A drone's battery sits in a cage of two upright plates, 2 mm thick, with 60 mm between their inner faces. Your part ties them together along a sloping shoulder, and there are two shoulders on each of two cages: 120 parts a year.

Datum is the middle of the shoulder. Each upright has two round-ended slots, 11.7 × 2.2 mm, 11 mm up and down the slope from there. About 50 mm of slope is free.

One shoulder of each cage also holds the battery's power socket, on a foot with two M3 holes 30 mm apart across the slope, centred 14 mm down it. Both shoulders should be the same part. Allow for a 50 N pull along the slope when the plug is drawn; it acts 14 mm above the underside of the foot. The socket is electrically live inside, and the drone meets dew.

A flat plate with tabs does both jobs. It is routed from 2 mm phenolic laminate, which insulates and bonds well to uprights of the same thickness.

The body is 44 × 60 mm: it fills the gap and stays inside the free slope. Four tabs, 10 mm wide and 2 mm long, enter the slots and end flush with the outer faces. The router leaves round inside corners, so each tab root has a 2.2 mm relief that lets the plate seat squarely. The slots leave 0.1 mm on each face of a tab, and adhesive fills it. The plug's 50 N spreads over 4 × 20 mm² of tab, 0.6 MPa in shear.

A window of 20 × 47 mm lightens the upper part. The lower 18.5 mm stays solid for the socket, with two 3.4 mm holes. Every plate has the holes, so either shoulder can take the socket.

The pull also tips the socket, as it acts 15 mm above the middle of the plate's thickness: 50 × 15 = 750 N mm. The upper and lower tabs, 22 mm apart, hold that with 34 N a pair, 17 N a tab. It bends the 6.5 × 2 mm strip at each side of the window most at the window's lower end, 14.5 mm from the upper tab: 17 × 14.5 = 247 N mm on a section modulus of 4.3 mm³, or 57 MPa. The laminate bears about 100 MPa in bending, so it holds.

The model, in OpenSCAD:

```openscad
// Shoulder plate.

$fn = 96;

M3_CLEAR = 3.4;
PLY = 2;
TAB_W = 10;
SLOT_W = 2.2;
RIB = 5;
WINDOW_R = 2.5;
CAGE_GAP = 60;
SHOULDER_L = 44;
SHOULDER_TABS = [-11, 11];
SOCKET_SCREW = [14, 15];
SIDES = [-1, 1];

// A polygon with round corners, its sides moved in by inset.
module rounded(points, radius, inset = 0) {
    offset(r = radius)
        offset(delta = -inset - radius)
            polygon(points);
}

function oblong(x0, x1, y0, y1) = [[x0, y0], [x1, y0], [x1, y1], [x0, y1]];

// A tab that stands along y across its place.
module tab() {
    square([TAB_W, 2 * PLY], center = true);
}

// A cutter relief at each root of a tab.
module reliefs() {
    for (s = SIDES)
        translate([s * (TAB_W + SLOT_W) / 2, 0])
            circle(d = SLOT_W);
}

module at_tabs() {
    for (x = SHOULDER_TABS, s = SIDES)
        translate([x, s * CAGE_GAP / 2])
            children();
}

module plate() {
    difference() {
        union() {
            rounded(oblong(-SHOULDER_L / 2, SHOULDER_L / 2, -CAGE_GAP / 2, CAGE_GAP / 2), 2);
            at_tabs() tab();
        }

        // The window, which leaves ribs around it
        rounded(oblong(-SHOULDER_L / 2 + 3, 6, -CAGE_GAP / 2 + 4, CAGE_GAP / 2 - 4),
                WINDOW_R, RIB / 2);

        for (s = SIDES)
            translate([SOCKET_SCREW[0], s * SOCKET_SCREW[1]])
                circle(d = M3_CLEAR);

        at_tabs() reliefs();
    }
}

linear_extrude(height = PLY, center = true)
    plate();
```
